The lid plate closes a robot's sealed hull and carries everything on top of it. Measure u rearward along the slope and y from the centre line.

The hull's frame is 400 mm wide and runs from u −2 to 442. It has M6 threads at u 8 and 432, y ±62 and ±190, and at u 136, 234, 272 and 390, y ±190. Two 6 mm dowels stand at u 432, y 0 and u 72, y 190. The O-ring groove lies 16.8 to 22 mm in from the edge.

A welded house of 2 mm sheet stands on top, from u 144 to 385 and y ±134, its front corners cut off at about 45° by 28 mm. Cables and a fitter's hand pass from it into the hull. Lift posts are welded on at either side; each actuator pulls on its post with 2.1 kN, most of which a tie between the posts takes up.

Hosed daily, IP67, 200 a year.

What the frame needs is a flat, weldable cover that presses evenly on the O-ring. I use 3 mm 304 sheet, laser-cut to the frame's outline of 444 × 400 mm.

The sixteen screw holes are 6.6 mm. They lie outside the groove, so water at a screw is still outside the seal. The rear dowel gets a round 6.3 mm hole and the side one a slot with 2 mm of run, aimed at the first dowel. The lid is then located without binding if welding has pulled it slightly.

The opening under the house is 200 × 230 mm, big enough for a hand with a plug. It leaves a ledge of 17 to 20 mm inside the house walls, for welding and for stiffness. The 25 mm corner radius keeps that ledge where the house's front corners are cut off.

The outer edges are broken by 0.3 mm, since hands lift the lid there. The edges of the opening are broken by 0.3 mm as well, above and below; left as the laser cuts them, they would be sharp enough to cut the fitter's hand and chafe the cables. This is done before the house is welded on. Stress at the foot of the posts is still to be tested.

The part in build123d (millimetres):

```python
"""Lid."""

from math import atan2, degrees
from build123d import *

SIDES = (-1, 1)  # left, right
CLEAR = {3: 3.4, 4: 4.5, 5: 5.5, 6: 6.6, 8: 9, 10: 11}  # clearance holes, ISO 273
EDGE_BREAK = 0.3  # brushed onto the edges of pieces that are too long to tumble
HULL_HALF = 200
RIM_L = 440
LID_LIP = 2
LID_T = 3
LID_EDGE, LID_PITCH = 10, 124
LID_ROW, LID_ENDS = HULL_HALF - LID_EDGE, (LID_EDGE - LID_LIP, RIM_L + LID_LIP - LID_EDGE)
LID_SCREWS = [(u, s * y) for u in LID_ENDS for s in SIDES for y in (LID_PITCH / 2, LID_ROW)]
LID_SCREWS += [(u, s * LID_ROW) for s in SIDES for u in (136, 234, 272, 390)]  # one close behind each post
DOWELS = [(LID_ENDS[1], 0), (72, LID_ROW)]
DOWEL_D = 6
HATCH_AT, HATCH_L, HATCH_W = 266, 200, 230  # opening under the house


def heading(a, b):
    return degrees(atan2(b[1] - a[1], b[0] - a[0]))


def lid_outline(inset=0, radius=2):
    """The edge that rim and lid share, or a line inside it."""
    with BuildSketch() as sketch:
        with Locations((RIM_L / 2, 0)):
            RectangleRounded(RIM_L + 2 * (LID_LIP - inset), 2 * (HULL_HALF - inset), radius)
    return sketch.sketch


def lid_blank():
    with BuildPart() as lid:
        extrude(lid_outline(), LID_T)
        with BuildSketch():
            with Locations((HATCH_AT, 0)):
                RectangleRounded(HATCH_L, HATCH_W, 25)
            with Locations(*LID_SCREWS):
                Circle(CLEAR[6] / 2)
            with Locations(DOWELS[0]):
                Circle(DOWEL_D / 2 + 0.15)
            with Locations(DOWELS[1]):
                SlotCenterToCenter(2, DOWEL_D + 0.3, rotation=heading(*DOWELS))
        extrude(amount=LID_T, mode=Mode.SUBTRACT)
    return lid.part


blank = lid_blank()
t = LID_T

with BuildPart() as piece:
    add(blank)
    faces = piece.faces()
    # screw and dowel holes stay as they are cut; the opening, whose outline is far longer, is broken before the house is welded on
    holes = [edge for face in faces for wire in face.inner_wires() if wire.length < HATCH_L for edge in wire.edges()]
    edges = [edge for edge in piece.edges() if abs(edge.length - t) > 0.01 and edge not in holes]
    normals = [[face.normal_at(edge @ 0.5) for face in faces if edge in face.edges()] for edge in edges]
    chamfer([edge for edge, (a, b) in zip(edges, normals) if abs(a.dot(b)) < 0.01], EDGE_BREAK)

result = piece.part
```
